Design the support for the touch screen in the head of a delivery robot. Coordinates: x from the centreline, y rearward from the drive axle, z above the floor.

- The roof plate, top at z 990, has M4 threads at x ±30, y -155 and -100.
- The screen weighs 1.1 kg and has M4 threads on a 75 mm square. Its back is centred at y -227, z 1097 and rises rearward at 48 degrees.
- The screen presses a 3 mm gasket to 2 mm against the shell in front. The shell's position varies, so fitters must be able to set the squeeze.
- The head's rear cover has its inner face at y -75 and needs two M4 threads behind it, at x ±35, z 1125. Nothing else holds it, and its front edge stands 0.5 mm off the shell.
- Two ribs at x ±48 will be welded in to prop the screen's seat from the foot.
- A user may press a corner of the screen with 30 N.
- 200 a year.

Screen, roof and rear cover lie at three angles, but all three can be reached by one folded strip. I laser cut it from 3 mm 5052, which bends without cracking and welds to the ribs. It is 110 mm wide: room for the 75 mm screw pattern and for ribs at x ±48.

From the sloping seat the strip drops at y -262 to the roof, runs back along it and turns up behind the rear cover. That takes three bends, each with a 3 mm inside radius.

The foot has slots instead of holes, with 2.5 mm of travel each way; rearward, the leg meets the edge of the robot's top cover, at y -73, after 2 mm. Sliding the bracket 1 mm moves the screen 0.74 mm square to its gasket, so the 1 mm squeeze can be set and then clamped. The rear leg slides too and takes the rear cover along: where the shell stands 1 mm further back, so does the cover, and the seam between them stays 0.5 mm. An error in the folds, in the screen's depth or in the shell's own shape does show there, and so does the shell's height: a shell 1 mm higher draws screen and cover 0.9 mm forward, which closes the seam. Washers between leg and cover open it again. The rear leg carries two self-clinching M4 nuts, because nobody can hold a nut there once the cover is on. The ribs take the 30 N at the corner; the folded strip alone would spring at its knee.

The part in build123d (millimetres):

```python
"""Head bracket."""

import math
from build123d import *

WALL = 3  # formed ABS
HEAD_SLOPE = 48
HEAD_BACK_Y = -72
SCREEN_Y = -249
SCREEN_Z = 1116
SLOPE = Plane((0, SCREEN_Y, SCREEN_Z), x_dir=(1, 0, 0), z_dir=(0, -math.sin(math.radians(HEAD_SLOPE)), math.cos(math.radians(HEAD_SLOPE))))  # floor of the screen's recess
REARWARD = Plane((0, 0, 0), x_dir=(-1, 0, 0), z_dir=(0, 1, 0))
both = lambda x, y: [(i * x, j * y) for j in (-1, 1) for i in (-1, 1)]
pairs = lambda x, ys: [(i * x, y) for y in ys for i in (-1, 1)]
CLEAR = {3: 3.4, 4: 4.5, 5: 5.5, 6: 6.6, 8: 9}
CLINCH = {3: (4.2, 6.3, 1.5), 4: (5.4, 7.9, 2), 6: (8.7, 11, 4)}  # self-clinching nuts: hole, body, height
BRACKET_T = 3
ROOF_LOW = 986
ROOF_T = 4
ROOF_TOP = ROOF_LOW + ROOF_T
HEAD_SCREWS = pairs(30, (-155, -100))
SCREEN_UNIT = (270, 162, 24)
SCREEN_FRONT = -WALL - 2
VESA = both(37.5, 37.5)
HEAD_BRACKET_W, HEAD_LEG_Y, HEAD_TIP, HEAD_BACK_SCREWS = 110, -262, 48, pairs(35, (1125,))


def prism(shape, plane, low, high):
    with BuildPart() as solid:
        with BuildSketch(plane.offset(low)):
            add(shape)
        extrude(amount=high - low)
    return solid.part


def folded(points, t, r):
    """The section of a bent sheet, from the corners of its middle line; r is the inside radius."""
    with BuildSketch() as section:
        with BuildLine():
            FilletPolyline(*points, radius=r + t / 2)
        trace(line_width=t)
    return section.sketch


def circles(*groups):
    """Holes for a sketch: a diameter, its places, the next diameter, and so on."""
    with BuildSketch() as holes:
        for d, places in zip(groups[::2], groups[1::2]):
            with Locations(list(places)):
                Circle(d / 2)
    return holes.sketch


half = BRACKET_T / 2
slope = SLOPE.offset(SCREEN_FRONT - SCREEN_UNIT[2] - half)
knee, tip = (slope.from_local_coords((0, v, 0)) for v in ((HEAD_LEG_Y - slope.origin.Y) / slope.y_dir.Y, HEAD_TIP))
back, floor = HEAD_BACK_Y - WALL - half, ROOF_TOP + half
with BuildPart() as bracket:
    add(prism(folded([(tip.Y, tip.Z), (knee.Y, knee.Z), (knee.Y, floor), (back, floor), (back, HEAD_BACK_SCREWS[0][1] + 12)], BRACKET_T, BRACKET_T), Plane.YZ, -HEAD_BRACKET_W / 2, HEAD_BRACKET_W / 2))
    add(prism(circles(CLEAR[4], VESA), slope, -half, half), mode=Mode.SUBTRACT)
    with BuildSketch(Plane.XY.offset(ROOF_TOP)):  # slots, to set the screen against its gasket
        with Locations(HEAD_SCREWS):
            SlotCenterToCenter(5, CLEAR[4], rotation=90)
    extrude(amount=BRACKET_T, mode=Mode.SUBTRACT)
    add(prism(circles(CLINCH[4][0], HEAD_BACK_SCREWS), REARWARD, back - half, back + half), mode=Mode.SUBTRACT)

result = bracket.part
```
